A drone's arm folds down about this pin. Two aluminium lugs, 36 mm over their outer faces and 18.4 mm apart, have 5 mm reamed holes. Between them turns the arm's tongue, 18 mm wide, with a plain bush 5 mm in bore and 8 mm long pressed in flush from each side. At peak thrust the tongue pulls on the pin with 1.8 kN, square to its axis. The arm folds by hand through 86°, a few times a day. A depot must be able to take the pin out with hand tools, and it must not work loose in flight. Fertiliser and pesticide get into the joint. With six arms on each of 100 machines, we need 600 a year.

Bending decides the steel. Each lug takes 0.9 kN, 8.6 mm from the centre of the nearest bush, which makes 7.7 N m. On the 4.91 mm of steel under the pin's plating that is about 670 MPa; shear is only 48 MPa. Stainless 304 bar would yield, so I use 42CrMo4, tempered to about 900 MPa, and plate it with 25 µm of high-phosphorus electroless nickel against the chemicals; a coat of 5 µm has pores, through which they would pit the steel. The plater then bakes it at about 200 °C to drive out hydrogen, which could crack so strong a steel. The sizes drawn are those after plating, so the shank is turned to 4.91 mm and the groove is cut 0.8 mm wide and 3.95 mm in diameter.

The pin is turned from bar, its free end held on a centre because it is long and thin. The diameter leaves 0.04 mm of play in the bushes.

A head 8 mm across and 2 mm thick stops it at one lug. At the other end a groove 4 mm in diameter and 0.75 mm wide takes a standard clip, which comes off with pliers. The groove starts 36.2 mm from the head, outside the lugs, so it weakens no loaded section. A small chamfer helps the pin through both bushes.

CAD program (CadQuery, mm):

```python
"""Fold pin."""

import math
import cadquery as cq


def cos(angle):
    return math.cos(math.radians(angle))


LEAD_IN = 0.4
BLOCK_WIDTH = 36
PIVOT_D = 5
PIN_HEAD, PIN_PLAY, PIN_GROOVE, PIN_GROOVE_WIDTH, PIN_END = (8, 2), 0.04, 4, 0.75, 1.6
PIN_GRIP, PIN_CENTRE = BLOCK_WIDTH + 0.2, 1.6


def spun(points):
    """Revolves a half section (r, z) about z."""
    return cq.Workplane("XZ").polyline(points).close().revolve(360, (0, 0, 0), (0, 1, 0))


r, head_r, end = (PIVOT_D - PIN_PLAY) / 2, PIN_HEAD[0] / 2, PIN_GRIP + PIN_GROOVE_WIDTH + PIN_END
pin = spun([
    (0, -PIN_HEAD[1]), (head_r, -PIN_HEAD[1]), (head_r, 0), (r, 0),
    (r, PIN_GRIP), (PIN_GROOVE / 2, PIN_GRIP),
    (PIN_GROOVE / 2, PIN_GRIP + PIN_GROOVE_WIDTH), (r, PIN_GRIP + PIN_GROOVE_WIDTH),
    (r, end - LEAD_IN), (r - LEAD_IN, end),
    (PIN_CENTRE / 2, end), (0, end - PIN_CENTRE * cos(30)),
])

result = pin
```
